At the back of a robot two copper pads meet the dock's sprung contacts. Design the insulator that holds them.

Datum: the front of a flat 2 mm insulating sheet that covers a steel bar; the centre is midway between the pads. The pads are 48 mm apart, each 32 × 30 × 3 mm with an M5 stud 18 mm long on its back. Their contact faces must be 24.5 mm ahead of the datum. The block stands free in a hatch window of 100 × 56 mm, whose outer face is about 20 mm ahead. The bar offers two fixing points, 55 mm to each side on the centre line.

Each stud takes a thin nut, 2.5 mm high, against the block, then a ring terminal that a second nut clamps to the first, so that no plastic lies in the electrical joint. The terminal's lead, 5 mm thick, leaves at right angles to the line of the pads, with its middle 9.5 mm ahead of the datum. The current is 30 A at up to 58 V. The dock presses with 60 N in all. 200 a year, dry.

The block must keep two live studs apart and stop the pads from turning. I print it in PA12, an insulator; at 200 a year its cells and slots need no mould.

The body is 96 × 52 × 23 mm, 2 mm clear of the window all round. Each pad sits in a pocket 1.5 mm deep, which holds it square while its nuts are tightened and leaves it 1.5 mm proud. That puts the contact face at 24.5 mm.

Behind each pad is a cell of 40 × 44 mm, with 8 mm of plastic between the two. The studs end 3.5 mm short of the sheet that closes the cells. A slot 6 mm wide lets each lead out.

The front is 8 mm thick, 6.5 mm under the pads, for 30 N on each. Two ears, 4 mm thick, reach past the body for M4 screws.

CAD program (CadQuery, mm):

```python
"""Charge block. Stands on z = 0, the front of the insulating sheet; each stud and its ring terminal lie in a cell of their own, which that sheet closes"""

import cadquery as cq

CHARGE_SIZE = (96, 52)
CHARGE_DEPTH = 23
CHARGE_EAR = (124, 24, 4)
CHARGE_BOLT = 55
CLEAR = {3: 3.4, 4: 4.5, 5: 5.5, 6: 6.6, 8: 9, 10: 11}
UP = (True, True, False)
CHARGE_PADS, CHARGE_WALL, CHARGE_PAD, PAD_SUNK = (-24, 24), 8, (32, 30, 3), 1.5  # pockets keep the pads from turning
CHARGE_CELL, CHARGE_LEAD = (40, 44), (6, 13)  # a room for each stud, and the slot for its lead as (width, depth)
CHARGE_SCREWS = [(side * CHARGE_BOLT, 0) for side in (-1, 1)]

pads = [(x, 0) for x in CHARGE_PADS]
body = cq.Workplane("XY").box(*CHARGE_SIZE, CHARGE_DEPTH, centered=UP).edges("|Z").fillet(6)
ears = (
    cq.Workplane("XY")
    .box(*CHARGE_EAR, centered=UP)
    .edges("|Z")
    .fillet(4)
    .faces("<Z")
    .workplane(origin=(0, 0, 0))
    .pushPoints(CHARGE_SCREWS)
    .hole(CLEAR[4])
)
cells = (
    cq.Workplane("XY")
    .pushPoints(pads)
    .box(*CHARGE_CELL, CHARGE_DEPTH - CHARGE_WALL, centered=UP)
    .edges("|Z")
    .fillet(3)
)
leads = (
    cq.Workplane("XY")
    .pushPoints([(x, CHARGE_SIZE[1] / 2) for x in CHARGE_PADS])
    .box(CHARGE_LEAD[0], CHARGE_SIZE[1] / 2, CHARGE_LEAD[1], centered=UP)
)
pockets = (
    cq.Workplane("XY", origin=(0, 0, CHARGE_DEPTH - PAD_SUNK))
    .pushPoints(pads)
    .box(CHARGE_PAD[0] + 0.6, CHARGE_PAD[1] + 0.6, PAD_SUNK, centered=UP)
    .edges("|Z")
    .fillet(3.3)
)

result = (
    body.union(ears)
    .cut(cells)
    .cut(leads)
    .cut(pockets)
    .faces(">Z")
    .workplane(origin=(0, 0, CHARGE_DEPTH))
    .pushPoints(pads)
    .hole(CLEAR[5])
)
```
